- One of three planets in the fast first stage of a mower's wheel drive; 60,000 a year. It should run quietly.
- Datum: the carrier's face, z = 0.
- Pin: hardened, 4 diameter, up to z = 7.0, on a 7.8 orbit.
- Sun: 16 teeth, module 0.4, 20°, shift 0.3, from z = 0.4 to 7.4.
- Fixed ring: 62 teeth, from z = 0.5 to 7.0.
- A flat steel washer at z = 7.2 covers the planet's rear face.
- Speed on the pin: 2,310 rpm.
- Pin load: 10 N for hours, 24 N for five minutes, 36 N for seconds.
- Greased once, for life.

Quiet running at 2,310 rpm on a plain steel pin points to acetal, moulded with its teeth and bore finished. The planet is 7 long, which leaves 0.2 of float.

The room takes 23 teeth. With 22 and a positive shift, the roots are thicker. The tips are at 9.8.

The 4.14 bore leaves play for grease and for the plastic's growth, and three shallow grooves hold a supply. At 24 N the pressure is 24 / (4 × 6.2) = 0.97 MPa at 0.48 m/s. That is high for hours but needed only for minutes; wear is to be tested.

Three gates round the bore fill the teeth evenly. Their scars would rub on the washer, so they lie in a well 0.6 deep and may stand 0.5 high.

The model, in build123d:

```python
"""First planet."""

from math import acos, atan2, cos, degrees, pi, radians, sin, sqrt, tan
from typing import NamedTuple
from build123d import *

EDGE = 0.3
PLASTIC_PLAY = 0.14
GREASE_GROOVE_D = 0.7
GATE_WELL_D, GATE_WELL_FLOOR_D, GATE_WELL_DEPTH = 7, 6.8, 0.6  # keeps a moulded planet's gate scars off the thrust washer
GATES, GATE_PCD, GATE_D, GATE_SCAR_H = 3, 5.4, 0.8, 0.5  # the scars are drawn at their highest
STRAIGHT_TEETH, END_RELIEF = 8, 0.025  # a moulded planet is straight so far; beyond, toward its carrier, teeth and bore are eased for the draw
ROOT_FILLET, RING_FILLET, RING_CLEARANCE = 0.3, 0.2, 0.2  # in modules
BACKLASH = 0.03  # on suns and rings


class Stage(NamedTuple):
    module: float
    pressure: float
    sun: int
    planet: int
    ring: int
    orbit: float
    sun_shift: float
    sun_d: float
    planet_d: float
    ring_bore: float
    width: float
    pin_d: float
    pin_l: float
    planet_backlash: float
    ring_backlash: float = BACKLASH
    ring_clearance: float = RING_CLEARANCE

    @property
    def ratio(self):
        return 1 + self.ring / self.sun

    def shift_sum(self, teeth):
        """The profile shift that brings a pair with this sum or difference of teeth to the orbit."""
        alpha = radians(self.pressure)
        working = acos(self.module * teeth / 2 * cos(alpha) / self.orbit)
        return teeth * (tan(working) - working - tan(alpha) + alpha) / (2 * tan(alpha))

    @property
    def planet_shift(self):
        return self.shift_sum(self.sun + self.planet) - self.sun_shift

    @property
    def ring_shift(self):
        return self.planet_shift + self.shift_sum(self.ring - self.planet)


STAGE_1 = Stage(0.4, 20, 16, 22, 62, orbit=7.8, sun_shift=0.3, sun_d=7.4, planet_d=9.8, ring_bore=24.1, width=7, pin_d=4, pin_l=11, planet_backlash=0.05)
UP = (Align.CENTER, Align.CENTER, Align.MIN)
DOWN = (Align.CENTER, Align.CENTER, Align.MAX)


def polar(r, angle):
    return r * cos(radians(angle)), r * sin(radians(angle))


def flank(s, teeth, shift, thinning, root, tip, inner=False):
    """One flank from root to tip, as runs of (radius, degrees from the tooth's middle): a line has two points, a fillet three.
    inner: the tooth is a ring's space, so the fillet lies at its tip."""
    alpha, pitch = radians(s.pressure), s.module * teeth / 2
    base = pitch * cos(alpha)
    half = (s.module * (pi / 2 + 2 * shift * tan(alpha)) - thinning) / (2 * pitch) + tan(alpha) - alpha

    def unwound(roll, beyond=0.0, r=base):
        return Vector(r, roll + beyond).rotate(Axis.Z, degrees(half - roll / base))

    def involute(start, end):
        return [unwound(start + (end - start) * (k / 5) ** 0.75) for k in range(6)]

    def rounding(centre, start, end):
        return [start, centre + (start + end - centre * 2).normalized() * (start - centre).length, end]

    tip_roll, fillet_r = sqrt(tip ** 2 - base ** 2), s.module * (RING_FILLET if inner else ROOT_FILLET)
    if inner:
        roll = sqrt((tip - fillet_r) ** 2 - base ** 2) + fillet_r
        centre = unwound(roll, -fillet_r)
        runs = [involute(sqrt(root ** 2 - base ** 2), roll), rounding(centre, unwound(roll), centre.normalized() * tip)]
    else:
        foot = min(sqrt((root + fillet_r) ** 2 - fillet_r ** 2), base)  # below the base circle the flank is radial
        roll = sqrt((root + fillet_r) ** 2 - foot ** 2) - fillet_r if foot == base else 0
        centre, start = unwound(roll, fillet_r, foot), unwound(roll, 0, foot)
        runs = [rounding(centre, centre.normalized() * root, start), *[[start, unwound(0)]] * (foot < base), involute(roll, tip_roll)]
    return [[(p.length, degrees(atan2(p.Y, p.X))) for p in run] for run in runs]


def toothed(teeth, side):
    """The face inside a row of teeth, the first of them on +X."""
    (root, foot), (tip, land), step = side[0][0], side[-1][-1], 360 / teeth
    with BuildSketch() as face:
        with BuildLine():
            for middle in (k * step for k in range(teeth)):
                for points in ([polar(r, middle + way * a) for r, a in run] for way in (-1, 1) for run in side):
                    {2: Line, 3: ThreePointArc}.get(len(points), Spline)(*points)
                ThreePointArc(polar(tip, middle - land), polar(tip, middle), polar(tip, middle + land))
                ThreePointArc(polar(root, middle + foot), polar(root, middle + step / 2), polar(root, middle + step - foot))
        make_face()
    return face.sketch


def root_d(s, teeth, shift):
    return s.module * (teeth - 2.5 + 2 * shift)


def planet_flank(s, tip_d, relief=0.0):
    return flank(s, s.planet, s.planet_shift, s.planet_backlash + 2 * relief, root_d(s, s.planet, s.planet_shift) / 2 - relief, tip_d / 2 - relief)


def planet_bore(s, relief=0.0):
    """With three grease grooves."""
    r = (s.pin_d + PLASTIC_PLAY) / 2
    with BuildSketch() as bore:
        Circle(r + relief)
        with PolarLocations(r - 0.1, 3, 60):
            Circle(GREASE_GROOVE_D / 2 + relief)
    return bore.sketch


s = STAGE_1

r, eased = (s.pin_d + PLASTIC_PLAY) / 2, max(s.width - STRAIGHT_TEETH, 0)
levels = [(0, END_RELIEF)] * (eased > 0) + [(eased, 0), (s.width, 0)]
with BuildPart() as planet:
    for z, relief in levels:
        with BuildSketch(Plane.XY.offset(z)):
            add(toothed(s.planet, planet_flank(s, s.planet_d, relief)))
    loft(ruled=True)
    for z, relief in levels:
        with BuildSketch(Plane.XY.offset(z)):
            add(planet_bore(s, relief))
    loft(ruled=True, mode=Mode.SUBTRACT)
    Cone(r + 0.2, r - 0.1, EDGE, align=UP, mode=Mode.SUBTRACT)
    with Locations((0, 0, s.width)):
        Cone(GATE_WELL_FLOOR_D / 2, GATE_WELL_D / 2, GATE_WELL_DEPTH, align=DOWN, mode=Mode.SUBTRACT)
    with Locations((0, 0, s.width - GATE_WELL_DEPTH)), PolarLocations(GATE_PCD / 2, GATES):
        Cylinder(GATE_D / 2, GATE_SCAR_H, align=UP)

result = planet.part
```
